Lower half of a two-thumb radio controller, held in both hands and sometimes dropped from a desk. Datum: middle of the near edge, table at z = 0, y away from the user.

- Meets the upper half at z = 17, on an outline 98 mm wide and 63 mm deep. The upper half has a rebate 0.85 mm inside its skin, 1.5 mm deep, and bosses for 2 mm screws at (±35.5, 1) and (0, 43.6).
- Carries a circuit board, underside at z = 19.4, with 2 mm screws at (±7, 32.5) and free support at (±22.5, 13.2).
- Holds two AAA cells, at most 10.5 x 44.5 mm, along x at y = 18.5 and 29.5, z = 6.8, loaded from below. Spring contacts press on each with 4 N; their 2.4 mm tabs must reach the board's side.
- Takes a door 1.3 mm thick with an 8 mm tongue at the -x end and a 2 mm screw at (29.4, 24), whose head sits in a cup of the door, 6.5 mm wide and reaching up to z = 3.2.
- 100,000 a year.

Hands, cells and falls all load this shell, so it is an ABS moulding with a 1.9 mm skin, rounded into two grips. The battery bay stands inside it as a box with walls of about 1.5 mm, 48.4 x 22 mm at its roof. That leaves 3.9 mm beside the longest cell for the contacts, whose tabs pass through slots in the roof. Two saddles with 5.27 mm radius locate cells up to 10.5 mm thick. The cells lie opposite ways, and a bare bay wouldn't show the user which. So a plus and a minus, 4 mm wide, are sunk 0.3 mm into the roof over each cell, with the plus toward the +x end for the cell at y = 18.5 and toward the -x end for the other; that leaves 1.1 mm of roof. They lie 10.5 mm either side of the middle, between the saddles, because the springs reach 7.5 mm into the empty bay and would cover a minus at the cell's very end.

The bay's roof also carries the board: four posts rise from it to z = 19.4, two of them with screw pilots.

A lip 1.4 mm high enters the upper half's rebate with 0.15 mm of play and keeps the skins in line. The three case screws sit at the bottom of sunk posts, with 1.6 mm of plastic under each head, so 8 mm screws reach the upper bosses. The door lies flush in a rebate with 0.2 mm round it.

The model, in FreeCAD:

```python
"""Bottom shell."""

import math
import FreeCAD as App
import Part
from FreeCAD import Vector

DRAFT = 1
SEAM_Z = 17
TX_WALL = 1.9
TX_SEAM = [(17.3, 0), (21.8, -5.8), (27.2, -10.8), (34, -12.5), (41, -10.2), (46.4, -4), (49, 6), (48.7, 16), (45.8, 26.5), (41.2, 36.5), (33.6, 45.5), (23.5, 49.4), (14, 50.4)]
TX_FLOOR = [(17.3, 10.5), (24.5, 6.5), (29.5, 1.5), (34, 0), (38, 1), (40.5, 5), (41.2, 11), (40.3, 17.5), (38, 25), (34.2, 32), (29, 38), (21.5, 40.5), (14, 41)]
FLOOR_CURVE = [(0, 0), (0.27, 0.05), (0.52, 0.17), (0.73, 0.35), (0.89, 0.6), (0.97, 0.82), (1, 1)]
LIP_IN, LIP_H, LIP_PLAY = 0.85, 1.4, 0.15
GROOVE_W, GROOVE_DEPTH = 0.5, 0.3
PANEL_X = 16.4
GRIP_DOTS_AT, GRIP_DOT_RINGS, GRIP_DOT_R, GRIP_DOT_DEPTH = (34.5, 2), ((5.2, 8), (7.6, 11)), 1, 0.2
CASE_SCREWS = [(-35.5, 1), (35.5, 1), (0, 43.6)]
POST_D, POST_BORE, POST_FLOOR, SCREW_CLEAR, SCREW_BOSS_D, SCREW_PILOT, PILOT_DEPTH = 6.8, 4.4, 1.6, 2.2, 4.2, 1.6, 6.6
BAY_Y, BAY_SIZE, BAY_ROOF, BAY_WALL = 24, (48.4, 22), 12.3, 1.4  # for two AAA cells
CELL_PITCH = 11
CELL_Z = 6.8
CELL_D = 10.3
SADDLE_XS, SADDLE_T, SADDLE_H = (-14, 14), 1, 3
MARK_X, MARK_L, MARK_W, MARK_DEPTH = 10.5, 4, 0.8, 0.3  # the cells' plus and minus signs
DOOR_T = 1.3
DOOR_LAP = 0.7
DOOR_PLAY = 0.2
DOOR_SCREW_X = 29.4
DOOR_CUP_D = 6.6
DOOR_CUP_H = 3.2
TONGUE_W = 8
TAB_W = 2.4
TAB_SLOT = 1
TX_BOARD_Z = 19.4
TX_BOARD_SCREWS = [(-7, 32.5), (7, 32.5)]
TX_BOARD_RESTS = [(-22.5, 13.2), (22.5, 13.2)]
LEAN = math.tan(math.radians(DRAFT))


def polar(r, degrees):
    return r * math.cos(math.radians(degrees)), r * math.sin(math.radians(degrees))


def both_sides(points):
    return [(s * x, y) for s in (-1, 1) for x, y in points]


def centred_box(length, width, height, x, y, z):
    """A box centred on x and y, standing on z."""
    return Part.makeBox(length, width, height, Vector(x - length / 2, y - width / 2, z))


def bay_rectangle(length, width, z):
    a, b = length / 2, width / 2
    return Part.makePolygon([Vector(x, BAY_Y + y, z) for x, y in ((-a, -b), (a, -b), (a, b), (-a, b), (-a, -b))])


def bay_rounded(length, width, r, z):
    """A rectangle with round corners about the middle of the bay."""
    a, b = length / 2, width / 2
    edges = []
    for start, end, centre, turn in (
        ((-a + r, -b), (a - r, -b), (a - r, -b + r), 270),
        ((a, -b + r), (a, b - r), (a - r, b - r), 0),
        ((a - r, b), (-a + r, b), (-a + r, b - r), 90),
        ((-a, b - r), (-a, -b + r), (-a + r, -b + r), 180),
    ):
        p, q, c = (Vector(x, BAY_Y + y, z) for x, y in (start, end, centre))
        edges.append(Part.makeLine(p, q))
        edges.append(Part.makeCircle(r, c, Vector(0, 0, 1), turn, turn + 90))
    return Part.Wire(edges)


def door_ear(r, z):
    """The slot outline around the door's screw."""
    x1, x2 = DOOR_SCREW_X - 4, DOOR_SCREW_X
    a, b = Vector(x1, BAY_Y - r, z), Vector(x2, BAY_Y - r, z)
    c, d = Vector(x2, BAY_Y + r, z), Vector(x1, BAY_Y + r, z)
    return Part.Wire([
        Part.makeLine(a, b),
        Part.Arc(b, Vector(x2 + r, BAY_Y, z), c).toShape(),
        Part.makeLine(c, d),
        Part.Arc(d, Vector(x1 - r, BAY_Y, z), a).toShape(),
    ])


def moved_in(half, by):
    """The right half of an outline, moved inward by so much."""
    chain = [Vector(x, y, 0) for x, y in [(0, half[0][1]), *half, (0, half[-1][1])]]
    normals = [Vector(a.y - b.y, b.x - a.x, 0).normalize() for a, b in zip(chain, chain[1:])]
    moved = [p + (m + n) * (by / (1 + m.dot(n))) for p, m, n in zip(chain[1:], normals, normals[1:])]
    return [(p.x, p.y) for p in moved]


def grip_spline(points):
    curve = Part.BSplineCurve()
    curve.interpolate(Points=points, Parameters=[float(i) for i in range(len(points))])
    return curve.toShape()


def tx_outline(half, z):
    """Straight near and far edges between two grips."""
    right, left = ([Vector(s * x, y, z) for x, y in half] for s in (1, -1))
    return Part.Wire([Part.makeLine(left[0], right[0]), grip_spline(right), Part.makeLine(right[-1], left[-1]), grip_spline(left[::-1])])


def tx_levels(inset):
    """Half outlines and their heights from the seam to the floor, so far inside the skin."""
    start, end = moved_in(TX_SEAM, inset), moved_in(TX_FLOOR, inset * 0.15)
    return [([(a + (c - a) * inward, b + (d - b) * inward) for (a, b), (c, d) in zip(start, end)], SEAM_Z + (inset - SEAM_Z) * up) for up, inward in FLOOR_CURVE]


def bottom_body(inset=0):
    return Part.makeLoft([tx_outline(*row) for row in tx_levels(inset)], True, False, False, 8)


def panel_grooves():
    """Cutters for the grooves that run up the near face and part the middle panel from the grips."""
    cutters = []
    for x in (-PANEL_X, PANEL_X):
        line = [Vector(x - GROOVE_W / 2, half[0][1], z) for half, z in tx_levels(GROOVE_DEPTH)]
        curve = Part.BSplineCurve()
        curve.interpolate(line)
        rest = Part.makePolygon([line[-1], Vector(line[-1].x, line[-1].y, -1), Vector(line[-1].x, -1, -1), Vector(line[-1].x, -1, SEAM_Z), line[0]])
        cutters.append(Part.Face(Part.Wire([curve.toShape()] + rest.Edges)).extrude(Vector(GROOVE_W, 0, 0)))
    return cutters


def tab_places():
    return [(BAY_SIZE[0] / 2, BAY_Y + s * CELL_PITCH / 2) for s in (-1, 1)] + [(-BAY_SIZE[0] / 2, BAY_Y)]


def tongue_pocket():
    """The way of the door's tongue through the end of the bay, over the floor."""
    length = BAY_WALL + DOOR_PLAY
    return centred_box(length, TONGUE_W + 0.6, TX_WALL + DOOR_T + 0.3, -BAY_SIZE[0] / 2 - length / 2, BAY_Y, 0)


def grip_dots(body):
    """Balls that dip into the skin under each grip."""
    dots = [(GRIP_DOTS_AT[0] + dx, GRIP_DOTS_AT[1] + dy) for r, count in GRIP_DOT_RINGS for dx, dy in (polar(r, 190 + 160 * k / (count - 1)) for k in range(count))]
    balls = []
    for x, y in both_sides(dots):
        inside = body.common(Part.makeLine(Vector(x, y, -1), Vector(x, y, SEAM_Z)))
        hit = min(inside.Vertexes, key=lambda v: v.Z)
        face = min(body.Faces, key=lambda f: f.distToShape(hit)[0])
        normal = face.normalAt(*face.Surface.parameter(hit.Point))
        ball = Part.makeSphere(GRIP_DOT_R)
        # the ball's seam points away from the skin
        ball.Placement = App.Placement(hit.Point + normal * (GRIP_DOT_R - GRIP_DOT_DEPTH), App.Rotation(Vector(1, 0, 0), normal))
        balls.append(ball)
    return balls


def make_bottom_shell():
    roof = BAY_ROOF + BAY_WALL
    down = Vector(0, 0, -1)

    # the battery bay, the door's boss and the screw posts stay standing in the room
    length, width = BAY_SIZE[0] + 2 * BAY_WALL + 0.4, BAY_SIZE[1] + 2 * BAY_WALL + 0.6
    lean = roof * LEAN
    standing = [Part.makeLoft([bay_rounded(length, width, 1, 0), bay_rounded(length - 2 * lean, width - 2 * lean, 1 - lean, roof)], True, True)]
    r, height = (DOOR_CUP_D + 3) / 2, DOOR_CUP_H + BAY_WALL
    standing.append(Part.makeLoft([door_ear(r, 0), door_ear(r - height * LEAN, height)], True, True))
    r, height = SCREW_BOSS_D / 2 + 0.2, DOOR_CUP_H + PILOT_DEPTH + 1.2
    standing.append(Part.makeCone(r, r - height * LEAN, height, Vector(DOOR_SCREW_X, BAY_Y, 0)))
    for x, y in CASE_SCREWS:
        standing.append(Part.makeCone(POST_D / 2 + SEAM_Z * LEAN, POST_D / 2, SEAM_Z, Vector(x, y, 0)))
    room = bottom_body(TX_WALL)
    for part in standing:
        room = room.cut(part)

    body = bottom_body()
    shell = body.cut(room)
    lip = Part.Face(tx_outline(moved_in(TX_SEAM, LIP_IN + LIP_PLAY), SEAM_Z)).cut(Part.Face(tx_outline(moved_in(TX_SEAM, TX_WALL - 0.04), SEAM_Z)))
    shell = shell.fuse(lip.extrude(Vector(0, 0, LIP_H)))

    # posts under the board
    height = TX_BOARD_Z - roof
    for places, r in ((TX_BOARD_SCREWS, SCREW_BOSS_D / 2), (TX_BOARD_RESTS, BAY_WALL)):
        for x, y in places:
            shell = shell.fuse(Part.makeCone(r, r - height * LEAN, height, Vector(x, y, roof)))
    for x, y in TX_BOARD_SCREWS:
        top = Vector(x, y, TX_BOARD_Z)
        shell = shell.cut(Part.makeCylinder(SCREW_PILOT / 2, height + 0.3, top, down))
        shell = shell.cut(Part.makeCone(SCREW_CLEAR / 2, 0, SCREW_CLEAR / 2 / math.tan(math.radians(41)), top, down))

    # the bay, with the door's rebate and the slots for the contacts
    lean = BAY_ROOF * math.tan(math.radians(DRAFT / 2))
    shell = shell.cut(Part.makeLoft([bay_rectangle(BAY_SIZE[0] + 2 * lean, BAY_SIZE[1] + 2 * lean, 0), bay_rectangle(*BAY_SIZE, BAY_ROOF)], True, True))
    for x in SADDLE_XS:
        saddle = centred_box(SADDLE_T, BAY_SIZE[1] + 0.6, SADDLE_H + 0.2, x, BAY_Y, BAY_ROOF - SADDLE_H)
        for _, y in tab_places()[:2]:
            saddle = saddle.cut(Part.makeCylinder(CELL_D / 2 + 0.12, SADDLE_T + 2, Vector(x - SADDLE_T / 2 - 1, y, CELL_Z), Vector(1, 0, 0)))
        shell = shell.fuse(saddle)

    # a plus and a minus in the roof over each cell, where the free springs don't cover them
    for plus, (_, y) in zip((1, -1), tab_places()[:2]):
        for x in (-MARK_X, MARK_X):
            shell = shell.cut(centred_box(MARK_L, MARK_W, MARK_DEPTH, x, y, BAY_ROOF))
        shell = shell.cut(centred_box(MARK_W, MARK_L, MARK_DEPTH, plus * MARK_X, y, BAY_ROOF))

    # the battery door, with the ear for its screw
    door = bay_rounded(BAY_SIZE[0] + 2 * (BAY_WALL + DOOR_PLAY), BAY_SIZE[1] + 2 * (DOOR_LAP + DOOR_PLAY), 1, 0)
    for outline in (door, door_ear(DOOR_CUP_D / 2 + DOOR_PLAY, 0)):
        shell = shell.cut(Part.Face(outline).extrude(Vector(0, 0, DOOR_T)))
    shell = shell.cut(tongue_pocket())
    for x, y in tab_places():
        shell = shell.cut(centred_box(TAB_SLOT, TAB_W + DOOR_PLAY, BAY_WALL, x - math.copysign(TAB_SLOT / 2, x), y, BAY_ROOF))
    screw = Vector(DOOR_SCREW_X, BAY_Y, 0)
    shell = shell.cut(Part.makeCylinder(DOOR_CUP_D / 2 + DOOR_PLAY, DOOR_CUP_H, screw))
    shell = shell.cut(Part.makeCylinder(SCREW_PILOT / 2, DOOR_CUP_H + PILOT_DEPTH, screw))

    # sunk holes for the case screws
    for x, y in CASE_SCREWS:
        shell = shell.cut(Part.makeCone(POST_BORE / 2 + SEAM_Z * LEAN, POST_BORE / 2, SEAM_Z, Vector(x, y, -POST_FLOOR)))
        shell = shell.cut(Part.makeCylinder(SCREW_CLEAR / 2, POST_FLOOR, Vector(x, y, SEAM_Z - POST_FLOOR)))

    # grooves, and the dots under each grip
    for cutter in panel_grooves() + grip_dots(body):
        shell = shell.cut(cutter)
    return shell.removeSplitter()


result = make_bottom_shell()
Part.show(result)
```
